- Half of the underside of a delivery robot's head, which also forms the ceiling over its top tray. Two halves meet at y = 0; 3,000 a year.
- Datum: robot centre and floor.
- Head frame: a plate with its underside at z = 1,120 and M3 threads at y = 126 (x = 0), 114 (x = ±86) and 84 (x = ±156). From 5 mm outside each thread the plate is notched 12 mm wide for the roots of the shell's tabs. Upright lugs on the plate, with their outer faces at y = 138, have M3 threads at x = ±116, z = 1,136.
- Top cover: its edge runs level at z = 1,146.5 across the middle, climbs from x = ±131.5 to z = 1,201 at x = ±194, then goes straight up, with both corners rounded at 50 mm. Its tabs end at y = 141.15; one M3 screw at x = ±116, z = 1,136 holds cover and shell together.
- Bay walls end at z = 1,036, x = 194; pillars meet the shell at x = ±213.
- Keep the ceiling above z = 1,080 in the middle and the shell within 180 mm of y = 0.
- Steam, wiping, and hands that grab it.

Front and back halves are alike, so one mould makes both. The shape is a 3 mm skin of black ABS that arches over the tray at z = 1,092 and runs down to the bay's walls, with 1.2 mm left there because those walls grow with heat.

The mould opens away from the middle plane, and that governs the rest. The ceiling slopes by 0.012 so that it releases. The five tabs under the head frame grow from the outer wall as long level tongues, about 9 mm wide at the screw, with slots open toward the parting.

Their screws are driven from inside the bay, so each has a 6.5 mm hole in the ceiling below it, wide enough for an M3 button head. These five holes lie across the mould's opening. They are parallel, so a single slide forms them all.

Two bosses behind the face stop at y = 141.3, 0.15 mm from the cover's tabs. Their screw heads lie sunk in the face. One screw therefore clamps shell and cover to the frame.

Beside the cover, the shell runs on over the top of the head as a strip at each side, about 18 mm wide, 3 mm thick and 100 mm long, whose end at the parting is free. Alone, it is too weak for a hand: 10 N at the end gives 10 × 100 / 27 = 37 MPa, close to the 40 MPa or so at which ABS yields, and bends it down by over 30 mm. So each strip has a rib under its middle, 20 mm deep, that runs from the parting to the back wall. The push bends that wall too, so the rib goes on down it to about z = 1,075, where the shell turns in round the bay and is stiff by its shape. Strip and rib together take a push of 50 N with 50 × 100 / 340 = 15 MPa. The rib is 1 mm thick at the parting and 3 mm at the wall, which gives each face 0.5° of draft. At the wall it is as thick as the skin, so a faint sink mark may show there.

CAD program (CadQuery, mm):

```python
"""Head shell: the half toward -y, in the robot's coordinates. Turned by 180 degrees about z, it is the other half."""

import math
import cadquery as cq

WALL = 3
SEAM = 0.4
DRAFT = 0.6
HEAD_Z = 1037
CHIN_Z = 1148
BAY_X, RIM_X, RIM_Y = 194, 213, 110
ROLL, ROLL_FULLNESS = 21, 4.5  # how the black faces roll over to the white rim
HEAD_ROWS = [(0, 169, 1251, 2, 6), (60, 167, 1251, 2, 6), (116, 159, 1250, 2, 6), (150, 146, 1244, 2.2, 6), (180, 128, 1231, 2.7, 6), (200, 116, 1222, 3.2, 6), (RIM_X, RIM_Y, 1217, 3.5, 6), (250, 100, 1200, 3.5, 6)]
ARCH_ROWS = [(0, 1092, 0, 54), (50, 1092, 3, 54), (95, 1092, 8, 54), (130, 1092, 16, 54), (155, 1090, 26, 52), (172, 1084, 38, 46), (184, 1074, 52, 37), (191, 1060, 68, 28), (BAY_X, HEAD_Z + SEAM / 2, 90, ROLL)]
ARCH_DRAFT = 0.012  # slope of the ceiling from its parting
CROWN_DRAFT = (0.016, 50)  # slope and reach of the ridge along the head's parting
COVER_EDGE, COVER_EDGE_R = [(131.5, 1146.5), (194, 1201), (194, 1300)], 50
CEILING_SCREWS = [(0, 126), (86, 114), (-86, 114), (156, 84), (-156, 84)]
CEILING_TAB_W = 9
FACE_SCREW_X, FACE_SCREW_Z, ACCESS_D = 116, 1136, 6.5
FRAME_Z = 1120
FRAME_Y = 138
COVER_TAB_T = 3
COVER_TAB_PLAY = 0.15
# Rib under the strip beside the cover, before the skin trims it: distance from the middle plane, and z
STRIP_RIB = [(1, 1240), (130, 1240), (130, 1045), (90, 1085), (90, 1176), (70, 1196), (1, 1197)]
STRIP_RIB_T, STRIP_RIB_DRAFT = 1, 0.5  # thickness at the parting, and draft of each face
CLEAR = {3: 3.4, 4: 4.5, 5: 5.5, 6: 6.6}
SIDES = (-1, 1)


def last_up_to(values, at):
    """The index of the last of these rising values that is not above at."""
    return sum(value <= at for value in values) - 1


def between(rows, at):
    """The row at that value of its first column, on smooth curves that never overshoot the given rows."""
    k = min(max(last_up_to([r[0] for r in rows], at), 0), len(rows) - 2)
    rate = lambda i, c: (rows[i + 1][c] - rows[i][c]) / (rows[i + 1][0] - rows[i][0])
    step = rows[k + 1][0] - rows[k][0]
    t, out = min(max((at - rows[k][0]) / step, 0), 1), []
    for c in range(1, len(rows[0])):
        pairs = [(rate(max(i - 1, 0), c), rate(min(i, len(rows) - 2), c)) for i in (k, k + 1)]
        p, q = (2 * a * b / (a + b) * step if a * b > 0 else 0 for a, b in pairs)
        out.append((1 + 2 * t) * (1 - t) ** 2 * rows[k][c] + t * (1 - t) ** 2 * p + t * t * (3 - 2 * t) * rows[k + 1][c] + t * t * (t - 1) * q)
    return out


def stations(rows, count):
    """(side, row) at even steps through the rows, from the left end over the middle to the right end."""
    numbered = [(k, *r) for k, r in enumerate(rows)]
    return [(1 if k >= 0 else -1, between(numbered, abs(k) * (len(rows) - 1) / count)) for k in range(-count, count + 1)]


def spaced(points, count):
    """Points at even steps along a fine line."""
    run = [0]
    for a, b in zip(points, points[1:]):
        run.append(run[-1] + (b - a).Length)
    out = [points[0]]
    for k in range(1, count - 1):
        s = run[-1] * k / (count - 1)
        i = last_up_to(run, s)
        out.append(points[i] + (points[i + 1] - points[i]) * ((s - run[i]) / (run[i + 1] - run[i])))
    return [*out, points[-1]]


def sunk(grid, depth):
    """The sections of a face, moved that deep into the wall, each within its own plane."""
    out = []
    for i, row in enumerate(grid):
        normal = (row[len(row) // 2] - row[0]).cross(row[-1] - row[0]).normalized()
        before, after, moved = grid[max(i - 1, 0)], grid[min(i + 1, len(grid) - 1)], []
        for j, point in enumerate(row):
            along = row[min(j + 1, len(row) - 1)] - row[max(j - 1, 0)]
            inward = normal.cross(along).normalized()
            lean = abs(along.cross(after[j] - before[j]).normalized().dot(inward))
            moved.append(point + inward * (depth / max(lean, 0.6)))
        out.append(moved)
    return out


def curve(points):
    return cq.Edge.makeSpline(points, parameters=[float(k) for k in range(len(points))])


def skin(grid):
    """A wall behind the face through these sections."""
    return cq.Solid.makeLoft([cq.Wire.assembleEdges([curve(a), cq.Edge.makeLine(a[-1], b[-1]), curve(b[::-1]), cq.Edge.makeLine(b[0], a[0])]) for a, b in zip(grid, sunk(grid, WALL))])


def filled(grid, depth):
    """All that lies deeper than depth behind the face."""
    return cq.Solid.makeLoft([cq.Wire.assembleEdges([curve(row), cq.Edge.makeLine(row[-1], row[0])]) for row in sunk(grid, depth)])


def roll(depth, reach):
    """The share of its full half depth that a black face has reached so far from the bay."""
    return (1 - (1 - min(max(depth / reach, 0), 1)) ** 2) ** (1 / ROLL_FULLNESS)


def head_depth(x, z):
    """Half the depth of the head at x and z."""
    half, top, up, across = between(HEAD_ROWS, abs(x))
    rise, low = max(z - CHIN_Z, 0) / (top - CHIN_Z), min(max((z - HEAD_Z) / 63, 0), 1)
    return (RIM_Y + (half - RIM_Y) * low * low * (3 - 2 * low)) * max(1 - rise**up, 0) ** (1 / across)


def crowded(k, count):
    """0 to 1, in steps that crowd toward both ends."""
    t = (1 - math.cos(math.pi * k / count)) / 2
    return t * t * (3 - 2 * t)


def head_grid():
    """The back half of the head, in sections that fan round the arch."""
    grid = []
    for side, (x0, z0, slant, reach) in stations(ARCH_ROWS, 24):
        dx, dz = math.sin(math.radians(slant)), math.cos(math.radians(slant))
        depth = lambda h: head_depth(x0 + h * dx, z0 + h * dz) * max(1 - (max(x0 + h * dx - RIM_X - 3, 0) / 34) ** 3, 0) ** (1 / 3)
        inside, outside = 0, 300
        for _ in range(40):
            inside, outside = ((inside + outside) / 2, outside) if depth((inside + outside) / 2) > 0 else (inside, (inside + outside) / 2)
        fine = []
        for k in range(161):
            h = outside * crowded(k, 160)
            y = depth(h) * roll(h, reach)
            h += y * ARCH_DRAFT * max(1 - h / reach, 0) + (h > reach) * CROWN_DRAFT[0] * max(CROWN_DRAFT[1] - y, 0)
            fine.append(cq.Vector(side * (x0 + h * dx), -y, z0 + h * dz))
        grid.append(spaced(fine, 41))
    return grid


def cover_opening(grow):
    """What the glossy cover takes of the head."""
    points = [*COVER_EDGE, *((-x, z) for x, z in COVER_EDGE[::-1])]
    outline = cq.Wire.makePolygon([cq.Vector(x, 0, z) for x, z in points], close=True)
    outline = outline.fillet2D(COVER_EDGE_R, [v for v in outline.Vertices() if v.Z < COVER_EDGE[-1][1] - 1])
    return cq.Workplane("XZ").add(outline).toPending().offset2D(grow, "intersection").extrude(400, taper=-DRAFT)


def boss(foot, way, length, d, taper=1.0):
    """A cone with draft: d across at foot, growing along way."""
    return cq.Solid.makeCone(d / 2, d / 2 + length * math.tan(math.radians(taper)), length, cq.Vector(foot), cq.Vector(way))


def rod(foot, way, length, d):
    return cq.Solid.makeCylinder(d / 2, length, cq.Vector(foot), cq.Vector(way))


def tab(x, y, z0, screw, width, reach, below=0, above=0):
    """A level tab that reaches in from a back wall to a screw at (x, -y), with a slot that is open toward the parting. Behind the seat, its free faces have that much draft."""
    seat = 1.25 * screw
    grow = lambda angle: (reach - seat) * math.tan(math.radians(angle))
    back = (width + reach / 30) / 2
    front = back - (reach + seat) * math.tan(math.radians(1))
    plan = (
        cq.Workplane("XY", origin=(x, -y, z0 - 3 * WALL))
        .polyline([(-back, -reach), (back, -reach), (front, seat), (-front, seat)])
        .close()
        .extrude(6 * WALL)
    )
    slot = cq.Workplane("XY", origin=(x, -y + 10, z0 - 3 * WALL)).slot2D(20 + CLEAR[screw], CLEAR[screw], 90).extrude(6 * WALL)
    return (
        cq.Workplane("YZ", origin=(x - width, -y, z0))
        .polyline([(seat, 0), (seat, WALL), (-seat, WALL), (-reach, WALL + grow(above)), (-reach, -grow(below)), (-seat, 0)])
        .close()
        .extrude(2 * width)
        .intersect(plan)
        .cut(slot)
        .solids()
        .val()
    )


FACE_BOSS_Y = FRAME_Y + COVER_TAB_T + 2 * COVER_TAB_PLAY


def strip_rib(side):
    """The rib under the strip beside the cover and down the back wall. It thickens away from the parting."""
    x, reach = side * (COVER_EDGE[-1][0] + RIM_X) / 2, 150
    front = STRIP_RIB_T / 2
    back = front + reach * math.tan(math.radians(STRIP_RIB_DRAFT))
    plan = (
        cq.Workplane("XY", origin=(x, 0, CHIN_Z - 150))
        .polyline([(-back, -reach), (back, -reach), (front, 0), (-front, 0)])
        .close()
        .extrude(300)
    )
    return (
        cq.Workplane("YZ", origin=(x - WALL, 0, 0))
        .polyline([(-y, z) for y, z in STRIP_RIB])
        .close()
        .extrude(2 * WALL)
        .intersect(plan)
        .solids()
        .val()
    )


def ceiling_holes():
    return [rod((x, -y, FRAME_Z - 8), (0, 0, -1), 40, ACCESS_D) for x, y in CEILING_SCREWS]


sections = head_grid()
half_space = cq.Workplane("XY", origin=(0, -SEAM / 2 - 200, HEAD_Z - 10)).box(2 * (RIM_X - SEAM), 200, 300, centered=(True, False, False))
shell = cq.Workplane(obj=skin(sections)).cut(cover_opening(SEAM / 2)).intersect(half_space)

# tabs under the head frame, bosses in front of the cover's tabs, and ribs under the strips beside the cover
face = [cq.Vector(s * FACE_SCREW_X, -FACE_BOSS_Y, FACE_SCREW_Z) for s in SIDES]
inner = [tab(x, y, FRAME_Z - WALL, 3, CEILING_TAB_W, 70, DRAFT, DRAFT) for x, y in CEILING_SCREWS] + [boss(foot, (0, -1, 0), 25, 10.5) for foot in face] + [strip_rib(s) for s in SIDES]
head_room = cq.Workplane(obj=filled(sections, WALL / 2))
shell = shell.union(cq.Workplane(obj=cq.Compound.makeCompound(inner)).intersect(head_room))

holes = [boss(foot - cq.Vector(0, 2.5, 0), (0, -1, 0), 25, ACCESS_D - 0.4) for foot in face] + [rod(foot, (0, -1, 0), 3, CLEAR[3]) for foot in face]
for hole in holes + ceiling_holes():
    shell = shell.cut(cq.Workplane(obj=hole))

result = shell
```
